Background: the rear cover of a stepper motor, which also carries the second bearing. The datum is the plane where it meets the stator stack; depths run away from the stack.

Requirements:
- Centre on the stack's 64 mm bore. The rotor ends 4 mm inside that bore and must stay clear.
- Follow the stack's outline: 110 mm square, with each corner recessed to (38, 38) mm, which leaves the way free from behind to the motor's M8 mounting screws.
- Hold a bearing of 52 mm outside diameter, free to slide, from 1.4 mm inside the stack to 13.6 mm deep. A wave washer and shim, 2.9 mm together, sit behind it and push with up to 120 N. Radial load is about 100 N.
- Take four M5 screws at (49.5, -32) mm, seen from the stack, and every 90 degrees. They reach 9.3 mm past the datum and pull 2.5 kN each.
- Cover a board 100 mm across flats, with terminals reaching 15.4 mm deep and the leads' cable tie 16.3 mm. Whatever holds the bearing must pass through the board's 67 mm hole.
- Let four 2 mm leads, side by side, out through one side at 14 mm depth, in a rubber seal.
- Flat back, at most 30 mm deep. 10,000 a year.

The depth follows from what lies inside. Bearing, washer and shim end at 16.5 mm, the cable tie at 16.3 mm and the terminals at 15.4 mm, so a 17 mm hollow with a 3 mm wall makes the bell 20 mm deep.

It is die-cast in A380, with 2 degrees of draft in the hollow. The rim, the spigot and the bearing seat all face the stack, so they can be turned in one chucking and stay concentric. The spigot is 63.96 mm across and only 2 mm high, which leaves 2 mm to the rotor. The seat is 52.015 mm, so that the outer ring can slide.

The screw holes are tapped 12 mm deep. The screws use 9.3 mm of that, nearly two diameters, which suits 2.5 kN in cast aluminium.

A U-shaped notch in one side, 16.5 mm deep, opens toward the stack. The seal slides in with the leads already through it, and the stack shuts it in.

The part in build123d (millimetres):

```python
"""Rear bell. Origin: the middle of the rim that bears on the stack; z points toward the stack, so depths are negative. The back is plain but for the four screw holes."""

import math
from build123d import *

FRAME = 110
HALF = FRAME / 2
REAR_L = 20
RECESS_EDGE = 35.5  # where a corner recess meets the side, from the middle
RECESS_CORNER = 38  # its inner corner, which clears an M8 socket head, bare or on a small ISO 7092 washer
RECESS_R = 7
EDGE_R = 4
TIE_AT = (49.5, -32)
TIE_D = 5
TIE_PITCH = 0.8
TAP_DEEP = 12
BEARING_OD = 52
SEAT_D = BEARING_OD + 0.015  # 52 H7
WAVE_ID = 43.5
BORE_D = 64
YOKE_AT = 48.5
HOLLOW_AT = 52  # half the width of the room for the coil ends, at the rim
TIE_BOSS = 5  # from a screw to the room
CAST_R = 1.5
REAR_WALL = 3
SPIGOT_D = BORE_D - 0.04  # centres each bell in the stator's bore
REAR_SPIGOT_H = 2
SPIGOT_FOOT = 0.4  # below the rim
LEAD_IN = 0.5
EDGE_BREAK = 0.3
STOCK = 0.5  # cast on where a face is machined
DRAFT_OUT = 1
DRAFT_IN = 2
NOTCH_W = 15
NOTCH_DEEP = 16.5
NOTCH_R = 3
REAR_SEAT_DEEP = REAR_L - REAR_WALL - STOCK
ON_BASE = (Align.CENTER, Align.CENTER, Align.MIN)


def turned(point, angle):
    """A point of the cross-section, turned about the axis."""
    c, s = math.cos(math.radians(angle)), math.sin(math.radians(angle))
    return (point[0] * c - point[1] * s, point[0] * s + point[1] * c, *point[2:])


def all_round(points, count):
    return [turned(p, k * 360 / count) for k in range(count) for p in points]


TIES = all_round([TIE_AT], 4)
BODY_CORNERS = all_round([(HALF, RECESS_EDGE, EDGE_R), (RECESS_CORNER, RECESS_CORNER, RECESS_R), (RECESS_EDGE, HALF, EDGE_R)], 4)
HOLLOW_CORNERS = all_round([(TIE_AT[0] - TIE_BOSS, -RECESS_EDGE + 1.5, 2.5), (TIE_AT[0] - TIE_BOSS, TIE_AT[1] + TIE_BOSS, 4), (HOLLOW_AT, TIE_AT[1] + TIE_BOSS, 2.5),
                            (HOLLOW_AT, RECESS_EDGE - 2.5, 2.5), (RECESS_CORNER + 1, RECESS_CORNER - 3, 6), (RECESS_CORNER - 3.5, RECESS_CORNER + 1.5, 6)], 4)


def rounded_path(corners, closed=False):
    """Straights and arcs through corners (x, y, z, radius)."""
    points = [Vector(c[:3]) for c in corners]
    bends = []
    for k in range(len(points)) if closed else range(1, len(points) - 1):
        at, radius = points[k], corners[k][3]
        back, on = (points[k - 1] - at).normalized(), (points[(k + 1) % len(points)] - at).normalized()
        half = math.radians(back.get_angle(on)) / 2
        leg, rise = radius / math.tan(half), radius / math.sin(half) - radius
        bends.append((at + back * leg, at + (back + on).normalized() * rise, at + on * leg))
    edges, last = [], bends[-1][2] if closed else points[0]
    for start, middle, end in bends:
        if start != last:
            edges.append(Edge.make_line(last, start))
        if start != end:
            edges.append(Edge.make_three_point_arc(start, middle, end))
        last = end
    return Wire(edges if closed else [*edges, Edge.make_line(last, points[-1])])


def outline(corners):
    """A face from corners (x, y, radius)."""
    return Face(rounded_path([(x, y, 0, r) for x, y, r in corners], closed=True))


def half_section(points):
    """A face for revolving about the axis, from (diameter, z) or (diameter, z, radius)."""
    return Face(rounded_path([(d / 2, 0, z, sum(radius)) for d, z, *radius in points], closed=True))


def drafted(d, depth, angle=DRAFT_IN):
    """What a diameter becomes over that depth; a negative depth narrows it."""
    return d + 2 * depth * math.tan(math.radians(angle))


BOSS_D = SPIGOT_D + 2 * STOCK
SEAT_CAST_D = SEAT_D - 1.2 * STOCK
TAP_CAST_D = 3.7


def coil_hollow(rim, floor, spigot):
    """The room for the coil ends, round the bearing boss, from the cast rim to the floor."""
    depth, way = abs(floor - rim), math.copysign(1, floor - rim)
    with BuildPart() as hollow:
        extrude(Pos(Z=rim) * outline(HOLLOW_CORNERS), amount=depth, dir=(0, 0, way), taper=DRAFT_IN)
        revolve(half_section([(0, rim), (drafted(BOSS_D, spigot), rim), (drafted(BOSS_D, depth + spigot), floor), (0, floor)]), Axis.Z, mode=Mode.SUBTRACT)
        fillet(hollow.edges().filter_by_position(Axis.Z, floor - 0.01, floor + 0.01), CAST_R)
    return hollow.part


def spigot_profile(rim, height, way):
    """(diameter, z) from the outside of the rim over the spigot to the mouth of the bearing seat; way is +1 or -1, toward the stack."""
    foot, end = rim - SPIGOT_FOOT * way, rim + height * way
    return [(1.5 * FRAME, rim), (BOSS_D + 6, rim), (BOSS_D + 6, foot), (SPIGOT_D, foot), (SPIGOT_D, end - LEAD_IN * way),
            (SPIGOT_D - 2 * LEAD_IN, end), (SEAT_D + 2 * LEAD_IN, end), (SEAT_D, end - LEAD_IN * way)]


def lead_notch():
    """The notch for the grommet, with 3 degrees of draft on its flanks."""
    mouth, floor = drafted(NOTCH_W, NOTCH_DEEP / 2, 3) / 2, drafted(NOTCH_W, -NOTCH_DEEP / 2, 3) / 2
    with BuildPart() as notch:
        corners = [(mouth, STOCK, 0), (-mouth, STOCK, 0), (-floor, -NOTCH_DEEP, NOTCH_R), (floor, -NOTCH_DEEP, NOTCH_R)]
        extrude(Plane.YZ.offset(YOKE_AT) * outline(corners), amount=10, dir=(1, 0, 0))
    return notch.part


def rear_bell_outside():
    with BuildPart() as bell:
        extrude(Pos(Z=STOCK) * outline(BODY_CORNERS), amount=REAR_L + STOCK, dir=(0, 0, -1), taper=DRAFT_OUT)
        fillet(bell.edges().group_by(Axis.Z)[0], 1)
    return bell.part


def rear_bell_casting():
    end, floor = STOCK + REAR_SPIGOT_H, REAR_WALL - REAR_L
    with BuildPart() as bell:
        add(rear_bell_outside())
        revolve(half_section([(0, STOCK), (drafted(BOSS_D, REAR_SPIGOT_H), STOCK), (BOSS_D, end), (0, end)]), Axis.Z)
        add(coil_hollow(STOCK, floor, REAR_SPIGOT_H), mode=Mode.SUBTRACT)
        add(lead_notch(), mode=Mode.SUBTRACT)
        # cored bearing pocket with a ledge for the shim and the wave washer; the holes to be tapped are cored through
        ledge = STOCK - REAR_SEAT_DEEP
        revolve(half_section([(0, end), (SEAT_CAST_D, end), (drafted(SEAT_CAST_D, ledge - end, 1.5), ledge, 1), (WAVE_ID - 1, ledge),
                              (WAVE_ID - 4, floor), (0, floor)]), Axis.Z, mode=Mode.SUBTRACT)
        with Locations(*[(x, y, -REAR_L) for x, y in TIES]):
            Cone(drafted(TAP_CAST_D, -REAR_L, 1.5) / 2, TAP_CAST_D / 2, REAR_L + STOCK, align=ON_BASE, mode=Mode.SUBTRACT)
    return bell.part


core = TIE_D - TIE_PITCH
with BuildPart() as bell:
    add(rear_bell_casting())
    # turned: rim, spigot and bearing seat
    revolve(half_section([*spigot_profile(0, REAR_SPIGOT_H, 1), (SEAT_D, -REAR_SEAT_DEEP), (0, -REAR_SEAT_DEEP), (0, 5), (1.5 * FRAME, 5)]), Axis.Z, mode=Mode.SUBTRACT)
    tapped = half_section([(0, 0), (TIE_D + 2 * EDGE_BREAK, 0), (TIE_D, -EDGE_BREAK), (TIE_D, -TAP_DEEP), (core, -TAP_DEEP), (core, -REAR_L), (0, -REAR_L)])
    for x, y in TIES:
        revolve(Pos(x, y) * tapped, Axis((x, y, 0), (0, 0, 1)), mode=Mode.SUBTRACT)

result = bell.part
```
